The fixed axle of a wheel with a geared motor inside; nothing on it turns the axle itself.

- Datum: the tyre's middle; z runs toward the inner fork leg.
- Fork faces at z = -80 and 88, with slots for flats of 11 and 17 mm. Outside them come a 6 mm plate, washer and nut at the outer end, and a 4 mm leg, 6 mm torque arm and nut at the inner end.
- Wheel bearings: 15 mm bore from z = -45 to -34, and 25 mm bore from 66 to 78. The second must float, against a 1.5 mm wave washer.
- Sleeves pass on the nuts' clamp: 15 mm bore from z = -80 to -45, and 20 mm bore from 78.5 to 88.
- Rotor bearings: 20 mm bore, between z = 7 and 31.
- A fixed planet carrier, 15 mm bore, ends at z = -17 and passes on 65 N m.
- An aluminium stator carrier, 25 mm bore, lies from z = 42 to 50, has a 6 mm key and must still grip at 120 °C.
- Eleven cores, a 7 mm bundle, enter beside the stator carrier and leave by an M12 x 1 socket in the inner end.
- Wheel load 800 N, with 480 N sideways at 165 mm radius; three times that in blows.
- 120 a year.

The motor's parts, the planet carrier and the outer bearing all go on from the outer end, so the diameters rise in steps: 14, 15, 20 and 25 mm, then a 30 mm collar. Beyond it come 25 mm for the floating bearing and M20 x 1.5.

The 15 mm part decides the steel. Wheel and side load give 874 N at the outer fork plate, 43.5 mm from the bearing's middle: 38 N m, or 115 MPa, and 345 MPa in a blow. A nut at 40 N m adds about 80 MPa of tension. The planet carrier's 65 N m, on its way to the torque arm, adds about 125 MPa of shear at the key seats: some 440 MPa in all there in a blow. 42CrMo4 bar at about 30 HRC bears that, and is turned as sold.

Two opposite 5 mm key seats take the planet carrier's 65 N m, about 4.3 kN each. The stator's seat is 25.05 mm. Aluminium outgrows steel by some 0.03 mm at 120 °C, so about 0.02 mm of grip remains. A 24.95 mm pilot ahead of it lets the key be found before pressing.

The inner end is bored 11 mm for the cores. They enter by a 9 x 16 mm slot, milled almost wholly in the collar, where the section is thickest.

The model, in FreeCAD:

```python
"""Axle. M14 x 1.5 and M20 x 1.5 with flats, both nuts at 40 N m; the cores enter by the slot in the collar, from the socket in its end."""

import FreeCAD as App
import Part
from FreeCAD import Vector

OUTER_Y = -80
INNER_Y = 88
LEAD_THREAD = 12
LEAD_THREAD_L = 10
LEAD_BORE = 11
AXLE_THREAD, AXLE_FLATS, AXLE_FLATS_END, AXLE_OUT, LEG_THREAD, LEG_FLATS, AXLE_IN, AXLE_COLLAR = 14, 11, OUTER_Y + 2, -106, 20, 17, 111, 30
OUTER_BEARING, INNER_BEARING, ROTOR_BEARING = (15, 35, 11), (25, 47, 12), (20, 32, 7)  # 6202, 6005 and 6804, all 2RS with C3 play
INNER_BEARING_Z = 66
ROTOR_Z1 = 31
WAVE_T = 1.5
LEG_FLATS_END, LEG_SLEEVE_Z = INNER_Y - 2, INNER_BEARING_Z + INNER_BEARING[2] + 0.5  # the inner sleeve stops 0.5 short of the 25 mm bearing, which is free to float
CARRIER_Z = -17
WEB_Z = 42
COLLAR_Z = 50
STATOR_GRIP = 0.05
CARRIER_KEY, CARRIER_KEY_SINK, CARRIER_KEY_Z = (5, 5, 16), 3, -25.5  # DIN 6885
STATOR_KEY = (6, 6, 14)
STATOR_KEY_SINK = 3.5
STATOR_KEY_Z = 42.5
LEAD_SLOT_Z, LEAD_SLOT_L, LEAD_SLOT_W, LEAD_BORE_END = 58.5, 16, 9, 55.5
SEAT_GRIP = 0.01
DRILL_POINT = 0.3


def half_section(*points):
    """The (r, z) section of a round piece; a third number chamfers that corner."""
    outline = []
    for i, (r, z, *size) in enumerate(points):
        corner = Vector(r, 0, z)
        if size:
            for near in (points[i - 1], points[(i + 1) % len(points)]):
                along = (Vector(near[0], 0, near[1]) - corner).normalize()
                outline.append(corner + along * size[0])
        else:
            outline.append(corner)
    return Part.Face(Part.makePolygon(outline + outline[:1]))


def slip_seat(bearing):
    """The radius of a g6 seat, for an inner ring that slides on."""
    return (bearing[0] - SEAT_GRIP) / 2


def keyway(key, bottom, z):
    """A round-ended key seat along z, open toward +y."""
    r = key[0] / 2
    low, high = z - key[2] / 2 + r, z + key[2] / 2 - r
    a, b = Vector(r, bottom, low), Vector(r, bottom, high)
    c, d = Vector(-r, bottom, high), Vector(-r, bottom, low)
    slot = Part.Wire([
        Part.LineSegment(a, b).toShape(),
        Part.Arc(b, Vector(0, bottom, high + r), c).toShape(),
        Part.LineSegment(c, d).toShape(),
        Part.Arc(d, Vector(0, bottom, low - r), a).toShape(),
    ])
    return Part.Face(slot).extrude(Vector(0, 20, 0))


outer, rotor, inner = slip_seat(OUTER_BEARING), slip_seat(ROTOR_BEARING), slip_seat(INNER_BEARING)
thread, leg, collar = AXLE_THREAD / 2, LEG_THREAD / 2, AXLE_COLLAR / 2
pilot, stator = ((INNER_BEARING[0] + s * STATOR_GRIP) / 2 for s in (-1, 1))  # the stator's carrier finds its key on the pilot, and is then pressed home
bore, thread_end, collar_end, socket_end = LEAD_BORE / 2, OUTER_Y + 6, INNER_BEARING_Z - WAVE_T, AXLE_IN - LEAD_THREAD_L

section = half_section((0, AXLE_OUT + 2), (2, AXLE_OUT), (thread, AXLE_OUT, 1.2), (thread, thread_end), (outer, thread_end + 0.5), (outer, CARRIER_Z),
                       (rotor, CARRIER_Z, 0.3), (rotor, ROTOR_Z1), (rotor + 1.5, ROTOR_Z1), (rotor + 1.5, ROTOR_Z1 + 1), (pilot, ROTOR_Z1 + 2),
                       (pilot, WEB_Z - 1), (stator, WEB_Z), (stator, COLLAR_Z), (collar, COLLAR_Z, 0.3), (collar, collar_end, 0.3), (inner, collar_end),
                       (inner, LEG_SLEEVE_Z, 0.4), (leg, LEG_SLEEVE_Z), (leg, AXLE_IN, 1.2), (0, AXLE_IN))
axle = section.revolve(Vector(0, 0, 0), Vector(0, 0, 1), 360)

# the socket and the bore, with their seam on the side of the lead slot
socket = half_section((0, LEAD_BORE_END - LEAD_BORE * DRILL_POINT), (bore, LEAD_BORE_END), (bore, socket_end),
                      (LEAD_THREAD / 2, socket_end), (LEAD_THREAD / 2, AXLE_IN + 1), (0, AXLE_IN + 1))
socket.rotate(Vector(0, 0, 0), Vector(0, 0, 1), 90)
axle = axle.cut(socket.revolve(Vector(0, 0, 0), Vector(0, 0, 1), 360))

for flats, start, end in ((AXLE_FLATS, AXLE_OUT, AXLE_FLATS_END), (LEG_FLATS, LEG_FLATS_END, AXLE_IN)):
    for x in (flats / 2, -flats / 2 - 4):
        axle = axle.cut(Part.makeBox(4, LEG_THREAD, end - start, Vector(x, -LEG_THREAD / 2, start)))

carrier_seat = keyway(CARRIER_KEY, OUTER_BEARING[0] / 2 - CARRIER_KEY_SINK, CARRIER_KEY_Z)
for angle in (-90, 90):
    axle = axle.cut(carrier_seat.rotated(Vector(0, 0, 0), Vector(0, 0, 1), angle))
axle = axle.cut(keyway(STATOR_KEY, INNER_BEARING[0] / 2 - STATOR_KEY_SINK, STATOR_KEY_Z))
axle = axle.cut(keyway((LEAD_SLOT_W, 0, LEAD_SLOT_L), 0, LEAD_SLOT_Z))

result = axle.removeSplitter()
Part.show(result)
```
